- Front or rear wall of a drone's electronics box; it closes the gap between floor and roof plates and lets cooling air through.
- The plates lie 30 mm apart; the floor is 2 mm thick, the roof 2.5.
- Each plate has two slots for this wall, centred 29.5 mm either side of the wall's middle. Each slot is 1.7 wide with round ends, and straight for 18 mm.
- At the middle of the wall, halfway up, sits a button or socket: M8 x 0.75 barrel, 9.5 mm bezel outside, 10 mm hexagon nut inside.
- Open area for air: at least 400 mm².
- Room along the wall: 127 mm between the arm clamps.
- No load beyond handling and a finger on the button.
- 240 a year, for outdoor use in dry weather.

The wall carries almost nothing, so it is 1.5 mm phenolic laminate, which also fits the 1.7 mm slots. It needs no screws: two tabs above and two below, each 18 long and 3 high, drop into the plates, and the plates trap it when the box is closed. The body is 29.8 high, so the wall never holds the plates apart.

A router leaves a radius in every inside corner. I cut a 1.1 mm radius relief beside each tab so that the panel's edge seats flat, and chamfer the tab ends by 0.8 to find the slots.

At 115 long it clears the clamps. Eight slots of 16 x 4, four on each side and leaning 17 degrees, open about 485 mm². The inner pair stays about 3 mm clear of the nut's corners. The centre hole is 8.2 for the M8 barrel.

CAD program (build123d, mm):

```python
"""Side panel."""

from build123d import *

THIN = 1.5
BOX_GAP = 30
PANEL_L = 115
PANEL_H = BOX_GAP - 0.2
TAB_X = 29.5
TAB_L = 18
TAB_H = 3
TAB_CHAMFER = 0.8
VENT_FIRST, VENT_PITCH, VENT_L, VENT_W, VENT_LEAN = 11.5, 12.6, 16, 4, 17
BARREL_HOLE = 8.2


def corners(x, y):
    return [(x, -y), (x, y), (-x, y), (-x, -y)]


def holes(places, d):
    """Round holes in the sketch that is being drawn."""
    add([Pos(*place) * Face(Wire.make_circle(d / 2)) for place in places], mode=Mode.SUBTRACT)


hole = BARREL_HOLE
rise = 0

with BuildPart() as plate:
    with BuildSketch() as flat:
        Rectangle(PANEL_L, PANEL_H)
        with GridLocations(2 * TAB_X, 0, 2, 1):
            Rectangle(TAB_L, PANEL_H + 2 * TAB_H)
        chamfer(flat.vertices().filter_by(lambda v: abs(v.Y) > (PANEL_H + TAB_H) / 2), TAB_CHAMFER)
        for x, y in corners(TAB_X, PANEL_H / 2):  # the cutter's relief beside each tab
            with Locations((x - TAB_L / 2 - 1.1, y), (x + TAB_L / 2 + 1.1, y)):
                Circle(1.1, mode=Mode.SUBTRACT)
        for side in (-1, 1):
            with Locations(*[(side * (VENT_FIRST + k * VENT_PITCH), 0) for k in range(4)]):
                SlotOverall(VENT_L, VENT_W, rotation=90 + side * VENT_LEAN, mode=Mode.SUBTRACT)
        holes([(0, rise)], hole)
    extrude(amount=THIN)

result = plate.part
```
